In the nose of a small block-built car, a lengthwise beam butts against the block that carries a front wheel. A strip in the joint holds the two together at mid-height, but the wheel's load tries to open the joint at the bottom. We want a piece underneath that bridges it.

Datum is the joint line on the common bottom face. The beam's groove runs fore and aft; the wheel block's runs across the car, with its centre line 7.5 mm in front of the joint. Both pieces are 15 mm wide where they meet. The grooves have a 4.1 mm round core centred 2.3 mm deep and a 3 mm mouth.

At worst the wheel carries the whole car, 8 N, acting 7.5 mm in front of the joint, which pulls the bottom open with up to 8 N. A pupil slides the piece on by hand. Make it for 10,000 a year.

Eight newtons is little, so grip and flatness matter more than strength. I use a plate of 30 × 15 mm that covers 15 mm of each neighbour, with a stud 7.5 mm either side of the joint.

Each stud is square in plan, 4.18 mm wide and 2.7 mm high. That matters here because the two grooves run at right angles: the front stud is locked fore and aft by the sides of its groove, and the rear one holds by its 0.08 mm of interference, a grip to be tested against that pull.

The plate is 2 mm thick, so it hangs only that far under the frame. It is injection moulded in ABS, which shrinks little and evenly, so a thin plate with studs on one side stays flat and keeps their 15 mm pitch. Two slides in the mould form the undercut studs.

The part in OpenSCAD (millimetres):

```openscad
// Tie plate.

$fn = 96;

GRID = 15;
EDGE = 0.25;  // broken edges
GROOVE_D = 4.1;  // takes the system's 4 mm axles; each groove is moulded without draft, so that studs grip all along it
GROOVE_SINK = 2.3;
GRIP = 0.08;  // interference of studs; groove cores and stud cavities are fitted to 0.03 on the first shots
STUD_D = GROOVE_D + GRIP;
STUD_NECK = 2.9;
STUD_H = 2.7;
STUD_CHAMFER = 0.3;
TIE_T = 2;
eps = 0.01;

module stud_section() {
    r = STUD_D / 2;
    steps = $fn / 4;
    top = asin((STUD_H - GROOVE_SINK) / r);
    low = -acos(STUD_NECK / STUD_D);
    high = top - STUD_CHAMFER / r * 180 / PI;  // the chamfer's length is taken along the arc
    side = [
        [STUD_NECK / 2, -eps],
        for (i = [0 : steps])
            let (a = low + (high - low) * i / steps)
            [r * cos(a), GROOVE_SINK + r * sin(a)],
        [r * cos(top) - STUD_CHAMFER, STUD_H]
    ];
    polygon(concat(
        side,
        [for (i = [len(side) - 1 : -1 : 0]) [-side[i][0], side[i][1]]]
    ));
}

// The square stud, which slides into a groove either way.
module stud() {
    intersection() {
        rotate([90, 0, 90])
            linear_extrude(GRID, center = true) stud_section();
        rotate([90, 0, 0])
            linear_extrude(GRID, center = true) stud_section();
    }
}

module chamfered_box(size, c) {
    hull() {
        cube([size[0], size[1] - 2 * c, size[2] - 2 * c], center = true);
        cube([size[0] - 2 * c, size[1], size[2] - 2 * c], center = true);
        cube([size[0] - 2 * c, size[1] - 2 * c, size[2]], center = true);
    }
}

union() {
    translate([0, 0, -TIE_T / 2])
        chamfered_box([2 * GRID, GRID, TIE_T], EDGE);
    for (x = [-GRID / 2, GRID / 2])
        translate([x, 0, 0]) stud();
}
```
